A bumper rod, 16 mm across, slides through its mount and must trip a safety switch behind it. Design the piece that holds the switch to the mount. Datum: the rod's axis and the mount's flat back face.

At rest the rod ends 12 mm behind that face, in a 30° cone 5 mm long (measured from its axis). The mount reaches 20 mm from the axis toward the switch and has two M3 threads there, 15 mm out and 20 mm apart. The switch is 30 mm wide and 16 thick, and its 10 mm roller sits at mid-thickness. Its two M4 holes lie 27 mm behind the roller's centre, 20 mm apart. The contacts are forced open at 2 mm of lift; 4.5 mm is the roller's limit.

The roller must be free at rest, and the contacts open within 5 mm of the rod's travel. Damp air, frequent knocks, 120 a year.

The plate's thickness decides when the switch trips, because it sets how far the roller stands behind the rod's cone. At 6 mm the roller's centre lies 14 mm behind the mount, and the cone meets it after 0.5 mm. The contacts open after 0.5 + 2 / tan 30° = 4 mm. At 5 mm thickness the roller would already be pressed at rest.

The M4 threads lie 37 mm from the rod's axis, which puts the roller's centre at 10 mm. The full rod then lifts it by 3 mm, inside its 4.5.

I saw the plate from 304 flat bar, 36 × 35 × 6 mm, then drill, tap and tumble it. Stainless steel needs no coating that would change the thickness, and it holds M4 threads well. The edge toward the rod stays 1 mm clear of it. The two M3 screws are countersunk.

The part in FreeCAD (millimetres):

```python
"""Switch plate. It lies as on the back of its mount."""

import FreeCAD as App
import Part
from FreeCAD import Vector

PZ, NZ = Vector(0, 0, 1), Vector(0, 0, -1)
SIDES = (-1, 1)
CLEAR = {2: 2.4, 2.5: 2.9, 3: 3.4, 4: 4.5, 5: 5.5, 6: 6.6}  # ISO 273, medium
ROD_D = 16
CAM_LIFT = 3
SWITCH_SIZE = (30, 16)
SWITCH_HOLES = [(-27, s * 10) for s in SIDES]
ROLLER = (10, 4)
SWITCH_PLATE, SWITCH_PLATE_X, SWITCH_PLATE_SCREWS = (35, 6), (-45, -9), [(-15, s * 10) for s in SIDES]  # carries the switch on a mount's back
SWITCH_AT = Vector(CAM_LIFT - (ROD_D + ROLLER[0]) / 2, 0, -SWITCH_PLATE[1] - SWITCH_SIZE[1] / 2)


def on(z, points):
    return [Vector(x, y, z) for x, y in points]


def block(x0, x1, y0, y1, z0, z1):
    return Part.makeBox(x1 - x0, y1 - y0, z1 - z0, Vector(x0, y0, z0))


def holes(d, points, way, depth):
    return [Part.makeCylinder(d / 2, depth, p, way) for p in points]


def countersinks(size, points, way):
    """Seats for ISO 10642 heads."""
    head = 2.24 * size
    return [Part.makeCone(head / 2, 1, head / 2 - 1, p, way) for p in points]


wide, thick = SWITCH_PLATE
plate = block(*SWITCH_PLATE_X, -wide / 2, wide / 2, -thick, 0)
plate = plate.cut(holes(CLEAR[3], on(0, SWITCH_PLATE_SCREWS), NZ, thick))
plate = plate.cut(countersinks(3, on(-thick, SWITCH_PLATE_SCREWS), PZ))
plate = plate.cut(holes(4, [Vector(SWITCH_AT.x + x, y, 0) for x, y in SWITCH_HOLES], NZ, thick))

result = plate
Part.show(result)
```
